Close to the cut, the stainless nozzle carrier of a 40 kW laser head is cooled by water that a separate ring brings to its shaft. Datum: the beam axis and the ring's underside. The shaft is 46 across at the bottom and 48 above, with O-rings at z = 2 to 4 and 11 to 13 and a water groove at z = 5.5 to 9.5. A flange 66 across lies on the ring at z = 15 and has three M4 threads at radius 29, at 60°, 180° and 300°. Two hoses come down from above on the 180° side; their M5 fittings are 12 across and must clear the flange. Water is at 5 bar. The ring is pushed on from below, past the O-rings, and must come off for service. 400 a year.

The ring closes the groove in the shaft to make a water jacket. It is milled from 6061-T6: a 72 mm circle with a block on one side, 15 mm tall. Nickel all over keeps the water off bare aluminium.

The bore has two steps, 48.12 and 46.12 mm. As the ring goes on, its wide part passes the lower O-ring without touching it. Neither O-ring is dragged over a water hole. The 0.12 mm of play leaves room for the plating.

The block reaches 59 mm from the axis and puts the fittings at 50 mm. There they stand nearly 12 mm clear of the flange's edge. Two 4.2 mm drillings, 18 mm apart, run from its end into the groove at half height, and M5 screws plug them outside.

Three M4 screws from below hold the ring. The one at 180° passes between the two drillings. Its 7.8 mm head recess keeps 3 mm from each.

The part in FreeCAD (millimetres):

```python
"""Cooling ring."""

import math
import FreeCAD as App
import Part
from FreeCAD import Vector

UP = Vector(0, 0, 1)
DOWN = Vector(0, 0, -1)
RIGHT = Vector(1, 0, 0)
PITCH = 0.8  # M5, ISO 261, coarse
CLEAR = 4.5  # M4, ISO 273, medium
COUNTERBORE = 7.8
POINT = 0.6  # height of a 118 degree drill point over its radius
LEAD_IN = 0.3


def polar(radius, *angles):
    return [(radius * math.cos(math.radians(a)), radius * math.sin(math.radians(a))) for a in angles]


def hole_shape(place, way, *outline):
    """A round hole that starts at place and runs along way; the outline is in (radius, depth)."""
    points = [Vector(r, 0, depth) for r, depth in [(0, 0), *outline, (0, 0)]]
    hole = Part.Face(Part.makePolygon(points)).revolve(Vector(0, 0, 0), DOWN, 360)
    hole.Placement = App.Placement(place, App.Rotation(UP, way))
    return hole


JACKET_PLAY = 0.12  # on the diameter; leaves room for the nickel in the ring's bore
LAND_STEP = 2  # the O-ring that goes in first is this much smaller, so that no cross hole cuts it
RING_D = 72
RING_SEAT = 48
RING_HEIGHT = 15
RING_PORTS = [(-50, -9), (-50, 9)]
PORT_D = 5
PILOT_D = 4.2
BOLT_POINTS = polar(29, 60, 180, 300)
BOLT_SINK = 4.5


def jacket_bore(top, d):
    """The stepped bore of a milled water jacket, each step with its lead-in."""
    steps = []
    for level, width, depth in [(top, d + JACKET_PLAY, 10), (top - 10, d - LAND_STEP + JACKET_PLAY, 5.5)]:
        r = width / 2
        steps.append(hole_shape(Vector(0, 0, level), DOWN, (r + LEAD_IN, 0), (r, LEAD_IN), (r, depth), (0, depth)))
    return steps


# Outline: a disc with a rounded block on its left, blended with fillets
R = RING_D / 2
LEFT_X = -59
HALF_W = 16.5
CORNER = 6
BLEND = 7

blend_y = HALF_W + BLEND
blend_x = -math.sqrt((R + BLEND) ** 2 - blend_y ** 2)
centre = Vector(blend_x, blend_y, 0)
on_disc = centre * (R / (R + BLEND))
on_block = Vector(blend_x, HALF_W, 0)
middle = (on_disc + on_block) * 0.5 - centre
middle.normalize()
on_blend = centre + middle * BLEND

corner_start = Vector(LEFT_X + CORNER, HALF_W, 0)
corner_end = Vector(LEFT_X, HALF_W - CORNER, 0)
k = CORNER * (1 - math.sqrt(0.5))
on_corner = Vector(LEFT_X + k, HALF_W - k, 0)


def low(p):
    """The same point on the other side of the x axis."""
    return Vector(p.x, -p.y, p.z)


outline = Part.Wire([
    Part.Arc(low(on_disc), Vector(R, 0, 0), on_disc).toShape(),
    Part.Arc(on_disc, on_blend, on_block).toShape(),
    Part.LineSegment(on_block, corner_start).toShape(),
    Part.Arc(corner_start, on_corner, corner_end).toShape(),
    Part.LineSegment(corner_end, low(corner_end)).toShape(),
    Part.Arc(low(corner_end), low(on_corner), low(corner_start)).toShape(),
    Part.LineSegment(low(corner_start), low(on_block)).toShape(),
    Part.Arc(low(on_block), low(on_blend), low(on_disc)).toShape(),
])
ring = Part.Face(outline).extrude(Vector(0, 0, RING_HEIGHT))

# Chamfer the top and bottom outlines
rims = [e for e in ring.Edges if abs(e.CenterOfMass.z - RING_HEIGHT / 2) > RING_HEIGHT / 2 - 0.01]
ring = ring.makeChamfer(1, rims)

holes = jacket_bore(RING_HEIGHT, RING_SEAT)

# Cross holes from the left face into the bore, tapped at the mouth
for x, y in RING_PORTS:
    holes.append(hole_shape(
        Vector(LEFT_X, y, RING_HEIGHT / 2), RIGHT,
        (PORT_D / 2, 0), (PORT_D / 2, 5.5), (PILOT_D / 2, 5.5), (PILOT_D / 2, 38), (0, 38)))

# Tapped ports from the top, with their pilot holes
pilot_depth = 5.3 + 2 * PITCH
for x, y in RING_PORTS:
    holes.append(hole_shape(
        Vector(x, y, RING_HEIGHT), DOWN,
        (PORT_D / 2, 0), (PORT_D / 2, 5.3), (PILOT_D / 2, 5.3), (PILOT_D / 2, pilot_depth),
        (0, pilot_depth + POINT * PILOT_D / 2)))

# Clearance holes, with their counterbores
for x, y in BOLT_POINTS:
    holes.append(hole_shape(
        Vector(x, y, 0), UP,
        (COUNTERBORE / 2, 0), (COUNTERBORE / 2, BOLT_SINK), (CLEAR / 2, BOLT_SINK),
        (CLEAR / 2, RING_HEIGHT + 0.3), (0, RING_HEIGHT + 0.3)))

for hole in holes:
    ring = ring.cut(hole)

result = ring
Part.show(result)
```
